A jib's saddle has a flat top plate, 500 × 250, standing on a central hub, and one upright web on each side. This is the web on the rear side.

Take x along the boom from the spindle's axis, and depth from the top plate's underside. The hub is 120 long and 110 deep, and the web lies against its flank. A fixed disc passes 130 below the plate. At x = -44, depth 58, an M12 thread in the hub draws the web tight for welding. At x = 134, depth 58, an M12 screw holds a striker bracket that lies inside the web. Both screw heads, 18 across and 12 high, must not stand out.

The boom's overturning moment loads each end of each web with 7.4 kN at x = ±195. Dry hall. One per jib, 40 jibs a year.

Each end of the web is a short cantilever from the hub. At the hub's edge, x = 60, the moment is 7.4 kN × 135 mm = 1.0 kN m. A plate 20 thick and 110 deep has 40,300 mm³ there and sees 25 MPa. The depth matches the hub and leaves 20 mm above the disc.

Toward the ends the moment falls, so the lower edge rises from x = ±100 to a depth of 15 at x = ±242. At x = 150 the web is still 76 deep and sees 17 MPa. The long top edge carries the weld to the plate.

The thickness also hides the screws: counterbores 20 across and 13 deep sink the 12 mm heads and leave 7 mm under them. S355 is cut by laser and counterbored on the mill. The outline is symmetrical; only the two holes give it a hand.

The part in CadQuery (millimetres):

```python
"""Rear cheek, seen from outside: x runs against the boom's x, y is up from the top plate's underside, and z points outward from the hub's flank."""

import cadquery as cq

PLATE_R = 8
BED_L = 500
CHEEK_T, CHEEK_H, CHEEK_FOOT, CHEEK_END = 20, 110, 200, 15
CHEEK_ROW = -58                     # the cheek's screws below the saddle plate
CHEEK_SCREW_X, STRIKER_SCREW_X = -44, 134  # the first draws the cheek on the hub for welding
CLEAR = {4: 4.5, 5: 5.5, 6: 6.6, 8: 9, 10: 11, 12: 13.5, 14: 15.5, 16: 17.5, 20: 22}  # ISO 273
COUNTERBORE = {12: (20, 13)}  # across, deep


def cheek_blank():
    top, foot = BED_L / 2 - PLATE_R, CHEEK_FOOT / 2
    return (
        cq.Workplane("XY")
        .polyline([(-top, 0), (-top, -CHEEK_END), (-foot, -CHEEK_H), (foot, -CHEEK_H), (top, -CHEEK_END), (top, 0)])
        .close()
        .extrude(CHEEK_T)
    )


across, deep = COUNTERBORE[12]

result = (
    cheek_blank()
    .faces(">Z")
    .workplane(origin=(0, 0, CHEEK_T))
    .pushPoints([(-CHEEK_SCREW_X, CHEEK_ROW), (-STRIKER_SCREW_X, CHEEK_ROW)])
    .cboreHole(CLEAR[12], across, deep)
)
```
